This panel is the visible front part of a cleaning robot's top. It covers the shell's deck and must not rattle or lift. 100,000 are needed a year.

Datum: floor under the robot's centre, x to the tail, z up.

- Deck at z 77.5; finished top at z 80, within radius 163.
- A bumper moves below the rim; its top is at z 75.5.
- A hinged lid begins at x -70.25. As it opens, its top corner moves 0.4 mm forward before it rises clear.
- Round turret at x -83, radius 46.7.
- Two keys, 18.5 across, at x -83, y ±66.5, must move freely.
- The deck has six openings, 2.8 × 7.6, at (-143.4, ±20), (-119.4, ±80) and (-79.4, ±120). Each has a ledge on its tail side, with its underside at z 70.5.
- The deck also has two 3.2 mm holes at (-108, ±62).
- No fixing may show. The colour must match the lid.

A thin visible cover with hidden fixings suits injection-moulded ABS, which also takes paint well.

The plate is 2.5 mm thick and fills the height from deck to top. A skirt 2 mm wide hides the joint and ends at z 76, 0.5 mm above the bumper. The key holes are 18.8 mm and the turret hole has 48.2 mm radius. The seam edge stands at x -70.75 and is bevelled over its top 0.4 mm, where the lid's corner swings forward.

Six hooks, 7 mm wide and 1.4 mm thick, reach through the openings and catch the ledges by about 0.5 mm. To pass the openings they bend by 0.7 mm. Over 7.31 mm of length the strain is 1.5 × 1.4 × 0.7 / 7.31² = 2.8 %, acceptable for a snap made once. All hooks face the tail, so a forward push could slide them off. Two 3 mm pegs in the deck's holes prevent that. They stand at x -108.1 and touch the front of their holes, because the hooks stay bent and push the panel forward; centred pegs would let it shift by 0.1 mm, and leave the keys 0.05 mm of their 0.15 mm gap. The mould needs a lifter over each barb.

Flat barbs need some play to snap in; lying 0.15 mm below the ledges, they would let the panel lift by that much and rattle. Each barb's upper face is therefore sloped by 30°, from z 70.65 at the hook to z 70.19 at the tip, so that the hook wedges under its ledge and draws the plate onto the deck. The ledge's edge is 0.1 mm from the unbent hook and meets the slope 0.26 mm from it, so the hook stays bent by 0.16 mm, a strain of 1.5 × 1.4 × 0.16 / 7² = 0.7 %. The slope still meets a ledge that is 0.09 mm too high; if the first mouldings are further out, the lifters are cut back to raise the barbs.

The model, in CadQuery:

```python
"""Front panel."""

import math

import cadquery as cq

WALL = 2.5
THIN = 2
RIB_DRAFT = 0.6
DECK = 77.5
TOP = 80
CEILING = DECK - WALL
TOP_R = 162.5
TURRET_X = -83
HOLE_R = 48.2
SURROUND_R = 53.5
BUTTON_Y = 66.5
BUTTON_D = 18.5
SEAM_X, SEAM_GAP, SKIRT_Z = -70.5, 0.5, 76
PANEL_HOOKS, HOOK_CATCH, PANEL_PEG, PANEL_PEG_D = ((-143, 20), (-119, 80), (-79, 120)), 70.5, (-108, 62), 3
SIDES = (-1, 1)  # left, right


def pairs(points):
    """Each place of the right side, and its twin on the left."""
    return [(x, s * y) for x, y in points for s in SIDES]


def turned(points, x=0):
    """A half section (r, z), revolved about an upright axis."""
    return cq.Workplane("XZ", origin=(x, 0, 0)).polyline(points).close().revolve(360, (0, 0, 0), (0, 1, 0))


BUTTONS = pairs([(TURRET_X, BUTTON_Y)])


def grey_top():
    """The whole grey disc with its skirt, from which panel and lid are parted."""
    top = turned([(0, DECK), (TOP_R - THIN, DECK), (TOP_R - THIN + 0.1, SKIRT_Z), (TOP_R, SKIRT_Z), (TOP_R - 0.1, TOP - 0.6), (TOP_R - 0.8, TOP), (0, TOP)])
    hole = turned([(0, DECK - 1), (HOLE_R, DECK - 1), (HOLE_R, TOP - 1.6), (HOLE_R + 1.2, TOP - 0.4), (SURROUND_R - 0.3, TOP - 0.4), (SURROUND_R, TOP), (SURROUND_R, TOP + 1), (0, TOP + 1)], TURRET_X)
    return top.cut(hole)


HOOK_T, HOOK_W, BARB = 1.4, 7, 0.7

edge = SEAM_X - SEAM_GAP / 2
beyond_seam = (
    cq.Workplane("XZ")
    .polyline([(edge + 0.2, SKIRT_Z - 1), (200, SKIRT_Z - 1), (200, TOP + 1), (edge - 1.4, TOP + 1), (edge, TOP - 0.4)])
    .close()
    .extrude(200, both=True)
)
button_holes = cq.Workplane("XY", origin=(0, 0, DECK - 1)).pushPoints(BUTTONS).circle((BUTTON_D + 0.3) / 2).extrude(TOP - DECK + 2)
panel = grey_top().cut(beyond_seam).cut(button_holes)

catch = HOOK_CATCH - 0.15
# the barb's upper face slopes by 30 degrees and wedges under the ledge; drawn unbent, it cuts into the ledge's edge
hook = (
    cq.Workplane("XZ", origin=(0.9, 0, 0))
    .polyline([(-HOOK_T, DECK + 0.5), (0.12 - HOOK_T, catch - 2.4), (0, catch - 2.4), (BARB + 0.1, catch - 0.6), (BARB + 0.1, HOOK_CATCH - 0.31), (0, HOOK_CATCH + 0.15), (0, DECK + 0.5)])
    .close()
    .extrude(HOOK_W, both=True)
)
# the hook's sides narrow downward, and are HOOK_W apart at the deck
z0, z1 = catch - 3, DECK + 1
w0, w1 = [HOOK_W / 2 + (z - DECK) * math.tan(math.radians(RIB_DRAFT)) for z in (z0, z1)]
hook = hook.intersect(cq.Workplane("YZ").polyline([(-w0, z0), (w0, z0), (w1, z1), (-w1, z1)]).close().extrude(5, both=True))

# pegs that keep the hooks on their keepers; they touch the front of their holes
pegs = (
    cq.Workplane("XY", origin=(0, 0, CEILING))
    .pushPoints(pairs([(PANEL_PEG[0] - 0.1, PANEL_PEG[1])]))
    .circle(PANEL_PEG_D / 2)
    .extrude(DECK + 0.3 - CEILING)
)
panel = panel.union(pegs)

for x, y in pairs(PANEL_HOOKS):  # snap hooks under the deck
    panel = panel.union(hook.translate((x, y, 0)))

result = panel
```
